Background: an overhead painting arm hangs from a portal with three posts on each side. One of these parts lies along the top of each row and ties it together.

Positions are measured from the part's front end.

- Posts: square tubes, 100 × 100 mm, welded underneath with their centres at 50, 1,645 and 1,925 mm.
- Crossbeams: the same tube, welded square against the inner side at 1,645 and 1,925 mm, with their tops level with this part's top.
- Load, when the arm hits a stop: the beam at 1,645 presses down with up to 8 kN; the one at 1,925 pulls up with up to 7 kN. The moving arm also shakes the portal lengthwise and sideways.
- Painted with the portal, in a booth with solvent mist.
- 300 a year.

Both beams meet this part directly over a post, so their loads go straight down or up through it, and the long bay of 1,595 mm between post centres carries little but its own weight. What it must do there is keep the front post from swaying, and that asks for stiffness both ways and in twist. A closed square tube gives this; an open channel of the same size would twist.

I take S235 tube of 100 × 100 × 4 mm, the same as posts and beams. All faces then meet flush, top and bottom are level with the beams, and the welds join equal walls.

The length is 1,975 mm: 1,925 to the last post's centre and 50 more, so both ends finish flush with the posts' outer faces. Two square saw cuts make the tube, and a welded plate closes each end. It has no holes, since everything is welded to it. The outer sawn edges are broken by 0.25 mm for the paint.

Open ends would be wrong for this booth: mist would get into the tube and leave its residue on bare steel, where nobody can clean or paint. So each end has a plate of S235, 90 × 90 × 4 mm, its corners rounded by 5 mm, set in flush and welded tight all round before painting. The tube's opening is 92 mm wide, which leaves 1 mm on each side for the weld. A tube that is 0.8 mm narrow, with walls 0.4 mm too thick, still opens 90.4 mm and takes the plate. Where a plate sits, the bead of the tube's own seam is first ground off inside. The program draws tube, plates and welds as one piece.

CAD program (build123d, mm):

```python
"""Rail."""

from functools import cache
from build123d import *

TUBE, TUBE_WALL, TUBE_CORNER = 100, 4, 8
END_PLATE = 4  # closes each end against the mist; cut 90 x 90 with corners of 5, and drawn as one with its weld, which fills the gap
POST_ROWS = (-1545, 50, 330)  # the posts' centres, from the portal's zero, which lies 1595 mm behind this part's front end
EDGE_BREAK = 0.25  # cut metal that is too large to tumble is dressed by hand before painting


def dressed(part, axis=Axis.Z):
    """Breaks the cut edges at both ends along that axis, but for those of small holes."""
    ends = part.faces().sort_by(axis)
    chamfer([edge for face in (ends[0], ends[-1]) for wire in face.wires() if wire.length > 40 for edge in wire.edges()], EDGE_BREAK)


def square_bar(width, corner, low, high, mode=Mode.ADD):
    with BuildSketch(Plane.XY.offset(low)) as section:
        RectangleRounded(width, width, corner)
    extrude(section.sketch, high - low, mode=mode)


@cache
def make_rail():
    """A tube with a plate welded into each end."""
    length = POST_ROWS[-1] - POST_ROWS[0] + TUBE
    with BuildPart() as part:
        square_bar(TUBE, TUBE_CORNER, 0, length)
        dressed(part)
        square_bar(TUBE - 2 * TUBE_WALL, TUBE_CORNER - TUBE_WALL, END_PLATE, length - END_PLATE, Mode.SUBTRACT)
    return part.part


result = make_rail()
```
